A folding drone's left front arm turns between two lugs on the hull's shoulder. This part closes the shoulder from below and hides the hinge's fixings. Heights run along the hinge axis from the hinge's middle; the axis leans 9° forward and stands 38.6 mm from the hull's centreline.

- The lower lug is 3.2 mm thick, and its underside lies 10.7 mm down. The arm turns 0.2 mm above the lug. Under it sits a 1.8 mm steel plate, 11.6 mm round, with ears 4.4 mm wide reaching 10.2 mm fore and aft.
- The aft ear has a free 1.8 mm hole, 8 mm from the axis, over a 1.3 mm hole in the lug. The forward ear carries a screw head 3 mm across and 1.33 mm high.
- Continue the shoulder's surface, which tapers from 44 mm long at the flank, 27.3 mm from the centreline, to 14.5 mm at 47.8 mm.
- Close the opening in the shoulder's front, 0.3 to 10.7 mm inboard of the axis, whose top lies 4.3 mm vertically below the hinge's middle.
- Removable for service; outdoor use; 25,000 a year.

The cover carries no arm load; it has to look like part of the shoulder and come off for service. I mould it in PC-ABS as a shallow tray with walls of about 1 mm, pulled along the hinge axis so that the screw boss needs no slide.

The outside simply carries the shoulder's shape on below the lug. In front a tongue rises into the open hollow, with 0.1 mm of gap all round, and the inboard edge stays 0.3 mm off the flank.

One screw is enough. It uses the free hole in the aft ear: a 5.4 mm boss stands on the ear, 12.5 mm below the hinge's middle, with 1 mm of plastic under the head. A 6 mm screw then passes 1 mm of cover and 1.8 mm of ear, and has 3.2 mm left for the lug, which is the lug's full thickness: a longer screw would run into the arm. Its head lies in a 3.4 mm well, below the outer surface. The tray's hollow leaves room for the other screw's head.

The part in CadQuery (millimetres):

```python
"""Hinge cover left, drawn about the aircraft's origin: x points to the tail, y to the right from the centreline, z up.

The left hinge's middle is at (-59, -38.6, 68.5). The right cover is drawn first, then mirrored.
"""

import math
import cadquery as cq


def tan(degrees):
    return math.tan(math.radians(degrees))


SEAM = 0.1
LOW_SEAM = 36
FLANK = 27.3  # y of the right flank's foot at the front hinge
HINGE_LEAN = 9
BARREL_HALF = 7.3
LUG = 3.2
HINGE = cq.Plane(cq.Location((-59, 38.6, 68.5), (0, -HINGE_LEAN, 0)))
LUG_TOP = -BARREL_HALF - 0.2
LUG_FOOT = LUG_TOP - LUG
EAR_X = 8
SHOULDER = [(26.6, [(-70, 49.5, 3), (-41, 52, 3), (-35, 60, 3), (-36, 84.7, 3), (-77, 80.1, 3), (-79.6, 71.5, 3)]),
            (43.5, [(-67.5, 51.4, 3), (-47, 54.4, 2), (-45.5, 59, 3), (-49, 80.4, 2), (-70.5, 77.4, 2), (-71.5, 68, 3)]),
            (47.8, [(-63, 55.6, 2), (-53.5, 57, 1.5), (-52.5, 61, 2), (-55, 78.3, 1), (-67, 76.5, 1), (-67, 67, 2)])]


def rect(u0, u1, v0, v1, gap=0):
    return [(u0 + gap, v0 + gap), (u1 - gap, v0 + gap), (u1 - gap, v1 - gap), (u0 + gap, v1 - gap)]


def around(corners):
    """Each corner as its point, the ways to its two neighbours and its radius."""
    points = [cq.Vector(u, v, 0) for u, v, r in corners]
    return [(p, (points[k - 1] - p).normalized(), (points[(k + 1) % len(points)] - p).normalized(), corners[k][2])
            for k, p in enumerate(points)]


def inset(corners, by):
    """The outline with each side moved inward."""
    moved = []
    for p, back, on, r in around(corners):
        q = p + (on + back) * (by / on.cross(back).z)
        moved.append((q.x, q.y, max(r - by, 0.2)))
    return moved


def outline(corners, y):
    """A closed wire across the aircraft at y, through corners (x, z, radius)."""
    wire = cq.Workplane("XZ", origin=(0, y, 0))
    for k, (p, back, on, r) in enumerate(around(corners)):
        half = back.getAngle(on) / 2
        setback = r / math.tan(half)
        start, end = p + back * setback, p + on * setback
        middle = p + (back + on).normalized() * (r / math.sin(half) - r)
        wire = wire.lineTo(start.x, start.y) if k else wire.moveTo(start.x, start.y)
        wire = wire.threePointArc((middle.x, middle.y), (end.x, end.y))
    return wire.close().val()


def rod(d, start, end, draft=0):
    """A pin or boss on the cover screw's axis that is d across at start and leans in toward end."""
    plane = cq.Plane(HINGE.toWorldCoords((EAR_X, 0, 0)), HINGE.xDir, HINGE.yDir * -1)
    end_radius = d / 2 - abs(end - start) * tan(draft)
    return (
        cq.Workplane(plane)
        .polyline([(0, start), (d / 2, start), (end_radius, end), (0, end)])
        .close()
        .revolve(360, (0, 0, 0), (0, 1, 0))
    )


def shoulder_body(wall=0):
    levels = SHOULDER
    if wall:
        levels = [(y - shift, inset(corners, wall * 1.1)) for (y, corners), shift in zip(levels, (0.5, 0.3, wall))]
    return cq.Workplane(obj=cq.Solid.makeLoft([outline(corners, y) for y, corners in levels], True))


def flank_side(gap=0):
    """What lies outside the right flank at the front hinge."""
    return (
        cq.Workplane("YZ", origin=(-100, 0, 0))
        .polyline([(FLANK + gap, LOW_SEAM), (70, LOW_SEAM), (70, 73), (FLANK + 0.6 + gap, 73)])
        .close()
        .extrude(80)
    )


def cover_tongue(gap=0):
    """Where the right hinge cover rises in front, to close the shoulder's hollow."""
    return (
        cq.Workplane("XY", origin=(0, 0, 50))
        .polyline(rect(-82, -68.2, 27.9, 38.3, gap))
        .close()
        .workplane(offset=64.2 - gap - 50)
        .polyline(rect(-82, -70.8, 28.7, 37.5, gap))
        .close()
        .loft(ruled=True)
    )


HINGE_PLATE, COVER_PAD = 1.8, 1  # thickness of the front cam plate, and of the cover under its screw
COVER_SEAT = LUG_FOOT - HINGE_PLATE


def hinge_cover_well():
    return rod(3.4, COVER_SEAT - COVER_PAD, -22, -1)


def make_hinge_cover_right():
    boss = rod(5.4, COVER_SEAT, -22, -1).intersect(shoulder_body(0.5), clean=False)
    below_lug = cq.Workplane(HINGE).workplane(offset=LUG_FOOT).rect(120, 60).extrude(-30 - LUG_FOOT)
    return (
        shoulder_body()
        .cut(shoulder_body(1), clean=False)
        .union(boss, clean=False)
        .intersect(below_lug.union(cover_tongue(SEAM)), clean=False)
        .intersect(flank_side(0.3), clean=False)
        .cut(hinge_cover_well(), clean=False)
        .cut(rod(1.8, -20, LUG_FOOT), clean=False)
    )


result = make_hinge_cover_right().mirror("XZ").clean()
```
